The post stands on a robot's turntable and carries its nodding head. Datum: turntable top, on its axis, x forward.

- Turntable: 78 mm disc, 6 mm thick, M4 threads at x ±12, y ±30; 16 mm cable hole at x 28.
- Nod servo: 61 × 40 × 41 mm, shaft across at height 26, body from x −48 to 13, 22 mm horns on both sides, M3 threads in both flanks at x −24 and −44, 16 mm above and below the shaft. It goes in from behind, and its back needs a guard.
- Head yoke: 51.2 mm inside, on an 8 mm pin at height 100 in two flanged bushes, 10 mm outside, with flanges 15 mm across and 1 mm thick. Its plate is 19 mm above the pin and must land on 2.2 mm rubber bumpers at 22° each way. Push rods from the servo's horns are held to it by an M3 screw on each side, 28 mm ahead of the pin; the tips of these screws reach in to y ±24.6.
- Tipped back 25°, the head's underside runs from height 35 at x −54 to 17 at x −92.

Peak torque 6 N m. Ten a year.

Servo pocket, bearing seat, end stops and cable guide all meet in a small space. I print them as one piece in PA12 and ream the seat of both bushes in one pass, so that the pin runs free.

The post is 49 mm wide and the bush flanges are sunk 0.2 mm into it, which leaves the yoke 0.3 mm of play on each flange. The servo slides into a pocket with 3.9 mm side walls, open round the horns. At the horns little more than a 4.7 mm front wall is left: 6 N m / 180 mm³ = 33 MPa, less what the servo's case carries. PA12 breaks near 48 MPa, so this is the weak spot, to be tested.

The top is a roof with two slopes of 22°. Each carries a bumper, and the yoke lands flat on it.

The post ends at x −49, and the open cradle behind it has walls that fall 15° to the rear. Both clear the tipped head, by only about 1 mm. A sleeve lines the cable hole against chafing.

CAD program (build123d, mm):

```python
"""Neck post."""

import math
from build123d import *

SIDES = RIGHT, LEFT = -1, 1
LOW = (Align.CENTER, Align.CENTER, Align.MIN)
CUT = Mode.SUBTRACT
WALL = 2.5
CLEAR = {3: 3.4, 4: 4.5, 5: 5.5, 6: 6.6, 8: 9}
TABLE_D = 78
TABLE_T = 6
BUS_SERVO = (61, 40, 41)
BUS_SERVO_HOLES = [(x, s * 16) for x in (-24, -44) for s in SIDES]
POST_SCREWS = [(a * 12, b * 30) for a in SIDES for b in SIDES]
NECK_CABLE, NECK_CABLE_D, CRADLE = (28, 0), 16, (-92, 38, 25)  # the cradle: its end, half width and height
POST_TAIL, CRADLE_SLOPE = -49, 15  # the post ends just behind its servo and the cradle's walls fall to the rear: the head's underside clears both when the yoke lies on its bumper
POST_Y = 24.5
POST_X = 18
CRANK_Z = 26
NOD_Z = 100
EAVE_RELIEF_X, EAVE_RELIEF = 23, 1.5  # the post's front eave is narrower where the tips of the upper rod screws pass
BUSH_D, BUSH_Y = 10, POST_Y - 0.2  # the flanges are sunk, to leave the yoke end play
YOKE_T = 3
YOKE_TOP = 22
NOD_STOP = 22
BUMPER = (8, 2.2)
BUMPER_X = 15.5


def seat(at, out):
    """A place whose z points along out."""
    return Plane(origin=at, z_dir=out).location


def rod(d, z0, z1, at=((0, 0),), mode=Mode.ADD):
    with Locations(*[(x, y, min(z0, z1)) for x, y in at]):
        Cylinder(d / 2, abs(z1 - z0), align=LOW, mode=mode)


def bore(d, z0, z1, at=((0, 0),)):
    rod(d, z0, z1, at, CUT)


def block(x0, x1, y0, y1, z0, z1, mode=Mode.ADD):
    with Locations(((x0 + x1) / 2, (y0 + y1) / 2, (z0 + z1) / 2)):
        Box(abs(x1 - x0), abs(y1 - y0), abs(z1 - z0), mode=mode)


def peg(d, length, points, way, mode=Mode.ADD):
    with Locations(*[seat(p, way) for p in points]):
        Cylinder(d / 2, length, align=LOW, mode=mode)


def drill(d, depth, points, way):
    peg(d, depth, points, way, CUT)


def polygon(points, radius=0, plane=Plane.XY):
    """A sketch; radius rounds every corner, or is a list with one radius a corner."""
    with BuildSketch(plane) as sketch:
        Polygon(*(points if sum(a[0] * b[1] - b[0] * a[1] for a, b in zip(points, [*points[1:], points[0]])) > 0 else points[::-1]), align=None)
        for point, r in zip(points, radius if isinstance(radius, list) else [radius] * len(points)):
            if r:
                fillet(sketch.vertices().sort_by_distance((*point, 0))[0], r)
    return sketch.sketch


ROOF_R = YOKE_TOP - YOKE_T - BUMPER[1]
ROOF = {s: Pos(0, 0, NOD_Z) * Rot(0, s * NOD_STOP, 0) * Pos(s * BUMPER_X, 0, ROOF_R) for s in SIDES}

half, tall = BUS_SERVO[2] / 2 + 0.1, BUS_SERVO[1] / 2 + 0.3
top, eaves = CRANK_Z + tall + 4, (ROOF[LEFT] * Pos(BUMPER[0] - 1, 0, 0)).position
roof = [(eaves.X, eaves.Z), (0, NOD_Z + ROOF_R / math.cos(math.radians(NOD_STOP))), (-eaves.X, eaves.Z)]
rim = lambda x: CRADLE[2] + (x + 60) * math.tan(math.radians(CRADLE_SLOPE))
with BuildPart() as post:
    extrude(polygon([(POST_TAIL, 3), (POST_X, 3), (POST_X, NOD_Z - 20), *roof, (-POST_X, NOD_Z - 20), (-POST_X, top + 10), (-30, top), (POST_TAIL, top)], [0, 0, 30, 2, ROOF_R, 2, 30, 10, 10, 4], Plane.XZ), POST_Y, both=True)
    rod(TABLE_D - 2, 0, 4)
    extrude(polygon([(POST_TAIL, -POST_Y), (POST_TAIL, POST_Y), *[(x, s * CRADLE[1]) for x, s in ((-60, 1), (CRADLE[0], 1), (CRADLE[0], -1), (-60, -1))]], [0, 0, 6, 6, 6, 6], Plane.XY.offset(3)), CRADLE[2] - 3)
    block(CRADLE[0], -60, WALL - CRADLE[1], CRADLE[1] - WALL, 5.5, CRADLE[2], CUT)  # an open cradle guards the back of the servo
    extrude(polygon([(-60, CRADLE[2]), (CRADLE[0], CRADLE[2]), (CRADLE[0], rim(CRADLE[0]))], plane=Plane.XZ), CRADLE[1], both=True, mode=CUT)
    extrude(polygon([(CRADLE[0] + 8, 10), (-66, 10), *[(x, rim(x) - 5) for x in (-66, CRADLE[0] + 8)]], plane=Plane.XZ), CRADLE[1], both=True, mode=CUT)
    block(-60, 13.3, -half, half, CRANK_Z - tall, CRANK_Z + tall, CUT)
    extrude(polygon([(-60, CRANK_Z - 11.5), (11.5, CRANK_Z - 11.5), (11.5, CRANK_Z + 11.5), (-60, CRANK_Z + 11.5)], [0, 11, 11, 0], Plane.XZ), POST_Y + 2, both=True, mode=CUT)
    block(-11, 12, -18, 18, CRANK_Z, NOD_Z - 12, CUT)
    drill(CLEAR[3], 2 * POST_Y, [(x, -POST_Y, CRANK_Z + z) for x, z in BUS_SERVO_HOLES], (0, 1, 0))
    drill(BUSH_D, 2 * POST_Y, [(0, -POST_Y, NOD_Z)], (0, 1, 0))
    for s in SIDES:
        drill(16, 1, [(0, s * BUSH_Y, NOD_Z)], (0, s, 0))
        block(EAVE_RELIEF_X, eaves.X, s * (POST_Y - EAVE_RELIEF), s * POST_Y, NOD_Z - ROOF_R, NOD_Z + ROOF_R, CUT)
    bore(CLEAR[4], 0, 4, POST_SCREWS)
    rod(NECK_CABLE_D - 0.4, -TABLE_T - 0.5, 0, [NECK_CABLE])  # lines the turntable's hole against chafing
    bore(NECK_CABLE_D - 3, -TABLE_T - 0.5, 4, [NECK_CABLE])
    drill(10, 20, [(5, 0, top + 12)], (1, 0, 0))  # the servo's lead comes in

result = post.part
```
